A bought safety bumper wraps round each end of our mobile robot, and something must hold it to the chassis. Quantity: 400 a year.

Measure x from the vehicle's middle, y from its centreline and z from the floor plate's top. The floor plate's edge is at x 603 and y ±350, with 34 mm corner radii. The bumper's aluminium rail fits round it: inner faces at x 603 and y ±351, corners R34, legs running back to x 495, top at z 25. The rail has M5 threads at y ±140 and ±280, z 14, reached from inside. Its one lead, under 9 mm thick, comes through at z 14, 110 mm from the centreline on the vehicle's right, at both ends.

If the vehicle drives against a wall, the wheels can push with 1.6 kN, centred 7.5 mm above the floor plate.

The rail needs a backing that follows the floor plate's edge, so I use a strip standing on that edge and welded along it: 3 mm S235, 25 mm high, level with the rail's top.

It is laser-cut flat with all its holes, then rolled at both corners to 34 mm outside radius. Its legs run back to x 495, as far as the rail's. They stand at y ±350, so the rail slides on with 1 mm to spare on each side.

The 1.6 kN push at 7.5 mm height bends the strip's foot with 12 N m. Even if only 100 mm of its length takes that, the stress is 12,000 / (100 x 3² / 6) = 80 MPa.

Four 5.5 mm holes pass the M5 screws. The lead has a 9 mm hole on each side, so that the same strip fits either end of the vehicle.

The model, in build123d:

```python
"""Bumper carrier. Here z is measured up from the ground, so the floor plate's top is at z 38."""

from build123d import *

HALF_L, HALF_W, CORNER = 617, 365, 48
HEM = 28
SKIN = 2
LANE_X, LANE_HALF = 280, 215
HOOD_X = LANE_X + LANE_HALF
BUMPER_TOP = 63
PLATE = 8
GAUGE = 3
BASE_Z, BASE_INSET, BUMPER_ROOM = HEM + SKIN, 14, 1
FLOOR = BASE_Z + PLATE
BUMPER_SCREW_Y, BUMPER_SCREW_Z, BUMPER_LEAD_Y = (-280, -140, 140, 280), 52, 110
BUMPER_LEAD_HOLE = 9
CLEARANCE = {3: 3.4, 4: 4.5, 5: 5.5, 6: 6.6, 8: 9, 10: 11}
UP = (0, 0, 1)
FRONT = (1, 0, 0)
BELOW = (Align.CENTER, Align.CENTER, Align.MAX)
BOTH = (1, -1)


def facing(way, points):
    """A place at each point, with its z along way."""
    return [Location(Plane(point, z_dir=way)) for point in points]


def holes(way, points, d, depth):
    """Holes into the face that looks along way."""
    with Locations(*facing(way, points)):
        Cylinder(d / 2, depth, align=BELOW, mode=Mode.SUBTRACT)


def strip(points, t, r):
    """The section of a bent sheet: the points trace one face, the metal lies to their left, r is the inside radius."""
    face = [Vector(point) for point in points]
    ways = [(b - a).normalized() for a, b in zip(face, face[1:])]
    left = [Vector(-way.Y, way.X) for way in ways]
    back = [point + (a + b) * t / (1 + a.dot(b)) for point, a, b in zip(face, [left[0], *left], [*left, left[-1]])]
    with BuildSketch() as section:
        Polygon(*face, *reversed(back), align=None)
        for k in range(1, len(face) - 1):
            inner, outer = (back[k], face[k]) if ways[k - 1].cross(ways[k]).Z > 0 else (face[k], back[k])
            fillet(section.vertices().sort_by_distance(inner)[0], r)
            fillet(section.vertices().sort_by_distance(outer)[0], r + t)
    return section.sketch


def wrap(from_x, inset, t, room=0):
    """A band round the +x end of the vehicle, its outer face inset from the skin, and by room more at the sides."""
    x, y = HALF_L - inset, HALF_W - inset - room
    return strip([(from_x, -y), (x, -y), (x, y), (from_x, y)], t, CORNER - inset - t)


with BuildPart() as carrier:
    extrude(Plane.XY.offset(FLOOR) * wrap(HOOD_X, BASE_INSET, GAUGE, BUMPER_ROOM), amount=BUMPER_TOP - FLOOR, dir=UP)
    holes(FRONT, [(HALF_L - BASE_INSET, y, BUMPER_SCREW_Z) for y in BUMPER_SCREW_Y], CLEARANCE[5], GAUGE)
    holes(FRONT, [(HALF_L - BASE_INSET, s * BUMPER_LEAD_Y, BUMPER_SCREW_Z) for s in BOTH], BUMPER_LEAD_HOLE, GAUGE)

result = carrier.part
```
